After winding, each stator slot still has an open mouth and two coils side by side, in half of the slots of different phases. One part should shut the first and separate the second. It is pushed in from the end, and resin is then poured round it.

Radii are from the motor's axis. The slot's liner is 64 mm long. Inside it is 5.2 mm wide at radius 23.25 mm, widening outward to its bottom at 33.25 mm. Its lips leave a 2.8 mm opening toward the rotor. The coils lie between radius 25.1 and 33.1 mm with 2.0 mm between them. Voltage is 640 V DC and temperature up to 150 °C. With twelve to a motor, we use 144,000 a year.

Two jobs at right angles give a T section. The foot is 4.8 mm wide and 0.9 mm thick. It slides with 0.2 mm a side in the liner and can't fall through the 2.8 mm opening. The web is 1.3 mm thick at its root, leaving about 0.35 mm to each coil for uneven turns and resin. The whole T is 9.7 mm high, so it ends 0.3 mm short of the slot's bottom and reaches almost past the coils.

It matches the liner's 64 mm, so the coils are parted over the whole stack. The web's ends lean 5°, so its root enters first. That doesn't lead it in sideways: ends left square across their 1.3 mm would catch any wire that stands more than 0.35 mm into the gap, which can scrape its enamel. So both ends of the web also taper in thickness, from 1.3 to 0.6 mm at the root over the last 3 mm, which gives the tip 0.7 mm to each coil.

PPS-GF40 stands the heat and is stiff enough to push in from one end. Injection moulding suits the volume, and the web tapers 0.6° a side to leave the mould.

The part in CadQuery (millimetres):

```python
"""Slot wedge. Its foot shuts the slot's mouth behind the liner's lips, and its web parts the two coils; x along the motor's axis, from the part's middle; z outward, from the foot's face at radius 23.25."""

from math import radians, tan
import cadquery as cq

STACK_L = 58
LINER_OVER = 3
MOULD_DRAFT = 0.6
WEDGE_W, WEDGE_T, WEDGE_H, WEB_T = 4.8, 0.9, 9.7, 1.3
TIP_T, TIP_L = 0.6, 3  # the web's thickness at its ends, and the length over which it thins

length, inset = STACK_L + 2 * LINER_OVER, (WEDGE_H - WEDGE_T) * tan(radians(MOULD_DRAFT))
foot = cq.Workplane("XY").box(length, WEDGE_W, WEDGE_T, centered=(True, True, False))

# The web thins toward both ends, to lead it in between the coils
sections = []
for x, root in ((-length / 2, TIP_T), (TIP_L - length / 2, WEB_T), (length / 2 - TIP_L, WEB_T), (length / 2, TIP_T)):
    top = root / 2 - inset
    sections.append(
        cq.Workplane("YZ", origin=(x, 0, 0))
        .polyline([(-root / 2, WEDGE_T), (root / 2, WEDGE_T), (top, WEDGE_H), (-top, WEDGE_H)])
        .close()
        .val()
    )
web = cq.Workplane(obj=cq.Solid.makeLoft(sections, True))

# The web's ends lean 5 degrees, so that its root enters first
lean = WEDGE_H / tan(radians(85))
outline = (
    cq.Workplane("XZ")
    .polyline([
        (-length / 2, 0),
        (length / 2, 0),
        (length / 2, WEDGE_T),
        (length / 2 - lean, WEDGE_T + WEDGE_H),
        (lean - length / 2, WEDGE_T + WEDGE_H),
        (-length / 2, WEDGE_T),
    ])
    .close()
    .extrude(WEDGE_W, both=True)
)

result = foot.union(web).intersect(outline)
```
